This is the main lengthwise member on each side of a small four-wheeled load carrier's chassis. Distances run from its rear end.

- Overall length 1,300 mm, with the axles at 155 and 1,045 mm.
- Crossmembers, 30 mm square, meet its inner side at 250, 485, 715, 950 and 1,285 mm, level with its top.
- Uprights, 25 mm square, stand on top at 12.5, 300, 790 and 1,287.5 mm, flush with its outer side.
- A 5 mm bearing plate hangs below, flush with the outer side, from 5 to 1,240 mm.
- Outer side: towing eye from 1,230 mm forward. Underside: 20 mm bumper stub to 28 mm. Inner side: cross channel to 51 mm.
- A drive chain runs 49 mm inboard of the outer side. Keep 5 mm clear.
- Ends: a 3 mm cap is welded over the rear one, and a ribbed plug is pressed into the front one after painting.
- Load: 4 kN spread along the length in a jolt, carried at the axles.
- Outdoors, in mud and rain. 200 a year.

The neighbours all meet flat faces, so a straight square tube suits them and needs only two saw cuts. I choose 40 x 40 x 2 mm in S235, which welds readily.

As a beam on the two axles, it sees at most 4,000 / 1,300 x 890² / 8 = 305 N m. Its section modulus is about 3,540 mm³, so the stress is 86 MPa against a yield of 235. That ignores the help of the bearing plate below.

The 40 mm width leaves 9 mm to the chain and gives the uprights a full seat. There are no holes, because the plug goes into the open front end and every other neighbour can be welded to the outside. Paint goes on with the finished chassis.

The model, in CadQuery:

```python
"""Lower rail."""

import cadquery as cq

RAIL, BAR, POST, LIGHT = 40, 30, 25, 20
TUBE_WALL = {RAIL: 2, BAR: 2, POST: 2, LIGHT: 1.5}
TUBE_INSIDE_R = 1
REAR = -600
FRONT = 700
BODY_L = FRONT - REAR


def square_tube(side, length, start=0.0, wall=None):
    """Length of stock tube, from z = start."""
    wall = wall or TUBE_WALL[side]
    inside = side - 2 * wall
    outer = (
        cq.Workplane("XY", origin=(0, 0, start))
        .rect(side, side)
        .extrude(length)
        .edges("|Z")
        .fillet(TUBE_INSIDE_R + wall)
    )
    bore = (
        cq.Workplane("XY", origin=(0, 0, start))
        .rect(inside, inside)
        .extrude(length)
        .edges("|Z")
        .fillet(TUBE_INSIDE_R)
    )
    return outer.cut(bore)


rail = square_tube(RAIL, BODY_L)

result = rail
```
